Two gear pinions run side by side in the robot's wrist, each in a pair of angular contact bearings. One part should hold both pairs in their carrier. Datum: centre of the larger bearing, on its front face; u to the right, v up.

The larger bearing is 30 mm outside, and its outer ring is solid from 24 mm outward. The smaller one is at (−5.5, −28), 22 mm outside, solid from 18.5 mm. Both stand 0.2 mm proud of the aluminium carrier. Through each comes a pinion with a 15 mm shoulder.

The carrier's M4 threads are at (13, −16), (−15, 13) and (−15, −15.5). Walls stand at u = 17.5 and −20.5. The carrier's face runs from v −42 to 17.5. A gear rim turns 9 mm in front of the bearing faces.

Thrust reaches 3,000 N on the larger bearing and 320 N on the smaller. 400 needed yearly, in grease.

The 9 mm in front of the bearings decides the thickness. An M4 cap head takes 4 mm, so a 3 mm plate leaves 2 mm to the turning rim. At that thickness steel is the choice. The plate is laser cut from S960MC sheet, tumbled and blackened. Plain S235 would be too soft for the screws, as the last sum shows.

The plate is 37.2 × 59.5 mm, which keeps it 0.3 mm or more off both walls. Its holes are 25 and 19 mm across. They pass the pinions and stay clear of cages and inner rings, so the plate touches only the outer rings. On the larger bearing the screws press that contact with about 8 kN, as worked out below: 8,000 / (π/4 × (30² − 25²)) = 37 MPa, which is little for steel. Between the holes 6.5 mm of steel remain.

Since the bearings stand 0.2 mm proud, the screws clamp the rings and not the carrier. Three M4 at about 3.5 kN each give some 10 kN. By their places about 8 kN of it presses on the larger bearing, against 3 kN of thrust, and the rest on the smaller. All three lie 20 to 22 mm from the larger bearing's centre, where the force is.

The screws' pull decides the steel. The screw at (−15, 13) pulls 4.8 mm outside the bearing, where the plate is 23 mm wide: 3,500 × 4.8 / (23 × 3² / 6) = 490 MPa. S235 yields at 235 MPa, so in it that corner would bend down toward the carrier and stay bent. S960MC yields at 960 MPa, nearly twice the stress, and the corner only springs.

The part in FreeCAD (millimetres):

```python
"""Pinion bearing retainer.

It is drawn at its place in the wrist: the brief's datum lies at (1026, -105.5, 16), u runs along +Y, v along +Z, and +X points out of the bearings' front faces.
"""

import FreeCAD as App
import Part
from FreeCAD import Vector

CLEAR = {3: 3.4, 4: 4.5, 5: 5.5, 6: 6.6, 8: 9, 10: 11, 12: 13.5, 16: 18}

CARRIER_SEAT = -88
WRIST_HYPOIDS = [(-105.5, 16), (-111, -12)]
PAIR_FACE = 1026
CARRIER_OUT = -125.5
CARRIER_LOW = -26
CARRIER_HIGH = 33.5
PINION_RETAINER, PINION_RETAINER_SCREWS = 3, [(-92.5, 0), (-120.5, 29), (-120.5, 0.5)]  # S960MC sheet: S235 would yield under the screws' pull


def rod(d, at):
    return Part.makeCylinder(d / 2, PINION_RETAINER, Vector(PAIR_FACE, *at), Vector(1, 0, 0))


plate = Part.makeBox(
    PINION_RETAINER,
    CARRIER_SEAT - 0.3 - CARRIER_OUT,
    CARRIER_HIGH - CARRIER_LOW,
    Vector(PAIR_FACE, CARRIER_OUT, CARRIER_LOW),
)
plate = plate.makeFillet(3, [e for e in plate.Edges if e.BoundBox.XLength > PINION_RETAINER / 2])

cuts = [rod(d, at) for at, d in zip(WRIST_HYPOIDS, (25, 19))]
cuts += [rod(CLEAR[4], spot) for spot in PINION_RETAINER_SCREWS]

result = plate.cut(cuts)
Part.show(result)
```
